- Takes the tractor's drive into a potato digger and turns a crank at 540 rpm.
- Datum: the shaft's crank end. The crank web has a 28 mm bore, is 20 mm thick and lies flush with the datum. It is shrunk on and driven by an 8 x 7 x 18 mm key.
- Two 6207 bearings (35 x 72 x 17 mm) occupy 37 to 54 mm and 90 to 107 mm from the datum.
- The other end takes a 1 3/8 inch six-spline cardan hub (ISO 500 type 1) with a locking pin. It must end within 210 mm of the datum, under a shield.
- Load: 5 kN, reversing every turn, acting 33 mm outside the datum; peak torque 76 N·m.
- Dusty and damp. The maker cannot harden steel. 1,000 a year.

The crank overhangs its bearings, so bending governs. At the shoulder behind the web the moment is 5 kN × 53 mm = 265 N·m. With the keyway taken out of the 28 mm section, that is about 145 MPa at each peak. I choose 42CrMo4 bought as toughened bar, which needs no furnace afterwards.

The shaft is turned 190 mm long. A 42 mm collar, 36 mm wide, sets the bearings apart and gives each a shoulder. Their seats are ground to 35.01 mm, a light press, because the load shifts round the inner rings at every turn and would make loose ones creep.

The spline is 34.8 mm across with six teeth 8.56 mm wide. It is smaller than the seats, so the front bearing passes over it. The cutter runs out before the seat. A round groove 38 mm from the end takes the locking pin.

CAD program (CadQuery, mm):

```python
"""Input shaft."""

import cadquery as cq

PRESS_GRIP = 0.04
WEB_THICK = 20
WEB_BORE = 28
SHAFT = [(WEB_BORE + PRESS_GRIP, WEB_THICK), (35.01, 34), (42, 36), (35.01, 20), (34.8, 80)]
SHAFT_LENGTH = sum(length for _, length in SHAFT)
TEETH, TOOTH, ROOT_D, SPLINE_LENGTH = 6, 8.56, 28.9, 72  # ISO 500 type 1, 1 3/8 inch: shaft 34.8, teeth 8.53 to 8.60
FLANK_Y, CUTTER = 14, 6
LOCK_AT, LOCK_D, LOCK_R = 38, 29.4, 6.8  # groove for the cardan yoke's locking pin
KEY_WIDTH = 8
KEY_HEIGHT = 7
KEY_LENGTH = 18
KEY_SEAT = 10


def steps_outline(steps, end=1.0, edge=0.5):
    """Points (r, z) along a stepped shaft, with its ends and shoulders chamfered."""
    points, z = [], 0
    sizes = [0] + [d for d, _ in steps] + [0]
    for before, (d, length), after in zip(sizes, steps, sizes[2:]):
        first, last = (end if not other else edge if d > other + 2 * edge else 0 for other in (before, after))
        points += [(d / 2 - first, z), (d / 2, z + first)] if first else [(d / 2, z)]
        z += length
        points += [(d / 2, z - last), (d / 2 - last, z)] if last else [(d / 2, z)]
    return points


def stepped(steps, end=1.0):
    points = steps_outline(steps, end)
    return cq.Workplane("XZ").polyline([(0, 0), *points, (0, points[-1][1])]).close().revolve()


part = stepped(SHAFT, end=1.5)
groove = cq.Workplane("XZ").moveTo(LOCK_D / 2 + LOCK_R, SHAFT_LENGTH - LOCK_AT).circle(LOCK_R).revolve()
part = part.cut(groove)

for tooth in range(TEETH):  # the root of a gap, and the upper flanks of two teeth
    for height, sides in (ROOT_D / 2, [0]), (TOOTH / 2, [FLANK_Y + CUTTER / 2, -FLANK_Y - CUTTER / 2]):
        cutter = (
            cq.Workplane("YZ", origin=(height, 0, SHAFT_LENGTH))
            .pushPoints([(side, 0) for side in sides])
            .slot2D(2 * SPLINE_LENGTH + CUTTER, CUTTER, 90)
            .extrude(12)
        )
        part = part.cut(cutter.rotate((0, 0, 0), (0, 0, 1), tooth * 360 / TEETH))

keyway = (
    cq.Workplane("YZ", origin=(KEY_SEAT, 0, 0))
    .slot2D(2 * KEY_LENGTH + 2, KEY_WIDTH, 90)
    .extrude(KEY_HEIGHT)
)
result = part.cut(keyway)
```
